Cover for the back of a servo motor, where brake, encoder and wiring lie open. One of the two on each robot sits outside, where it gets knocked and splashed.

- Datum: the flat rear face of the motor, Ø152 at its smallest.
- Fixing points in that face: three M3 at radius 71, at 30°, 150° and 270°.
- To be enclosed: brake Ø100 up to 22 mm from the face, encoder Ø48 up to 34 mm, and an earth screw at radius 55.5.
- A motor socket points outward at 90°, its centre 22 mm from the face: body Ø17, flange 26 mm square, four M3 on a 20 mm square into a 3 mm steel plate behind the wall.
- Free height over the face: 45 mm.
- IP54, with sealant at the joint; warm motor, oil and coolant.
- 600 a year.

Six hundred a year pay for a simple mould, and glass-filled PA6 stands the heat, oil and knocks. The cap is a 3 mm shell, 128 mm across and 39 mm high, on a 4 mm rim of Ø152 that takes the three screws. That leaves 2 mm behind the encoder and 11 mm round the brake for the leads.

A round wall gives a square socket no flat seat, so a box grows from the side at 90°. It has 4 mm walls, and its inside is about 30 mm wide at the socket, enough for the 26 mm steel plate. The plate takes the socket's screws, so plugging and pulling doesn't strip threads in plastic.

All walls have draft toward the open side, and the mould opens in one straight pull. The socket's holes lie across that pull, so they are drilled afterwards, which saves a side core.

The model, in FreeCAD:

```python
"""Large motor cap. z = 0 is the motor's front mounting face; the rear face, on which the cap sits, is at z = -71, and the cap reaches from there to z = -110."""

import math
import FreeCAD as App
import Part
from FreeCAD import Vector


def ring(radius, count, start=0.0):
    return at_angles(radius, [start + 360 * k / count for k in range(count)])


def at_angles(radius, angles):
    return [(radius * math.cos(math.radians(a)), radius * math.sin(math.radians(a))) for a in angles]


def grid(half_x, half_y, x=0.0, y=0.0):
    return [(x + i * half_x, y + j * half_y) for i, j in ((1, 1), (-1, 1), (-1, -1), (1, -1))]


def level(z):
    return App.Placement(Vector(0, 0, z), App.Rotation())


def facing(angle, radius, z):
    """An upright plane that looks away from the z axis at that bearing."""
    (x, y), = at_angles(1, [angle])
    turned = App.Rotation(Vector(-y, x, 0), Vector(0, 0, 1), Vector(x, y, 0), "ZXY")
    return App.Placement(Vector(radius * x, radius * y, z), turned)


CLEARANCE = {3: 3.4, 4: 4.5, 5: 5.5, 6: 6.6, 8: 9, 10: 11, 16: 17.5}
DRAFT = 1.5
SLOPE = math.tan(math.radians(DRAFT))
SHIELD = -71
BRAKE = 22
CAP_R = 64
RIM_R = 76
ENCODER = 12
CAP_WALL = 3
LEAD_BEARING = 90
SOCKET_HOLE, SOCKET_SCREWS = 17, grid(10, 10)  # M23 with a square flange, screwed through the cap into a steel plate
SOCKET_BOX = 38
SOCKET_WALL = 4
CAP_END = SHIELD - BRAKE - ENCODER - 2


def segments(corners):
    """The closed outline through corners, as (start, end, middle of the arc or None)."""
    ends = []
    for before, corner, after in zip([corners[-1], *corners], corners, [*corners[1:], corners[0]]):
        p, size = Vector(corner[0], corner[1], 0), corner[2] if len(corner) > 2 else 0
        if size == 0:
            ends.append((p, p, None))
            continue
        u = (Vector(before[0], before[1], 0) - p).normalize()
        v = (Vector(after[0], after[1], 0) - p).normalize()
        half = u.getAngle(v) / 2
        back = size / math.tan(half)
        ends.append((p + u * back, p + v * back, p + (u + v).normalize() * (size / math.sin(half) - size)))
    runs = [run for (a, b, middle), (c, _, _) in zip(ends, [*ends[1:], ends[0]]) for run in ((a, b, middle), (b, c, None))]
    return [run for run in runs if (run[0] - run[1]).Length > 1e-6]


def outline(corners):
    return Part.Wire([Part.LineSegment(a, b).toShape() if middle is None else Part.Arc(a, middle, b).toShape()
                      for a, b, middle in segments(corners)])


def oblong(length, width, radius, x, z):
    wire = outline([(*p, radius) for p in grid(length / 2, width / 2, x)])
    return wire.translated(Vector(0, 0, z))


def turn(profile):
    """Revolves a half section of (radius, z) corners about the z axis."""
    face = Part.Face(outline(profile).rotated(Vector(0, 0, 0), Vector(1, 0, 0), 90))
    return face.revolve(Vector(0, 0, 0), Vector(0, 0, 1), 360)


def drafted(length, width, radius, z, height, x=0.0):
    """A rounded block that stands on the plane and narrows by the draft."""
    less = abs(height) * SLOPE
    return Part.makeLoft([oblong(length, width, radius, x, z),
                          oblong(length - 2 * less, width - 2 * less, radius - less, x, z + height)], True, True)


def holes(plane, spots, diameter, depth):
    """Drills for holes under the plane."""
    down = plane.Rotation.multVec(Vector(0, 0, -1))
    return [Part.makeCylinder(diameter / 2, depth, plane.multVec(Vector(x, y, 0)), down) for x, y in spots]


def cap_screws():
    return ring(RIM_R - 5, 3, 30)


def socket_plane():
    tilt = App.Placement(Vector(0, 0, 0), App.Rotation(Vector(1, 0, 0), DRAFT))
    return facing(LEAD_BEARING, RIM_R - 1 - BRAKE * SLOPE, SHIELD - BRAKE) * tilt


def socket_box(wall, end, radius):
    box = drafted(24, SOCKET_BOX - 2 * wall + 1, radius, SHIELD, end - SHIELD, x=RIM_R - 13 - wall)
    return box.rotated(Vector(0, 0, 0), Vector(0, 0, 1), LEAD_BEARING)


def motor_cap_room():
    inner = CAP_R - CAP_WALL
    room = turn([(0, SHIELD), (inner, SHIELD), (inner - 0.6, CAP_END, 4), (0, CAP_END)])
    return room.fuse(socket_box(SOCKET_WALL, CAP_END, 2)).removeSplitter()


def motor_cap_moulding():
    end = CAP_END - CAP_WALL
    cap = turn([(0, SHIELD), (RIM_R, SHIELD), (RIM_R - 0.1, SHIELD - 4, 1), (CAP_R, SHIELD - 4, 1), (CAP_R - 0.6, end, 7), (0, end)])
    cap = cap.fuse(socket_box(0, end, 5)).removeSplitter()
    cap = cap.cut(motor_cap_room())
    return cap.cut(holes(level(SHIELD), cap_screws(), CLEARANCE[3], 4))


cap = motor_cap_moulding()
cap = cap.cut(holes(socket_plane(), [(0, 0)], SOCKET_HOLE, SOCKET_WALL + 1))
cap = cap.cut(holes(socket_plane(), SOCKET_SCREWS, CLEARANCE[3], SOCKET_WALL + 1))

result = cap.removeSplitter()
Part.show(result)
```
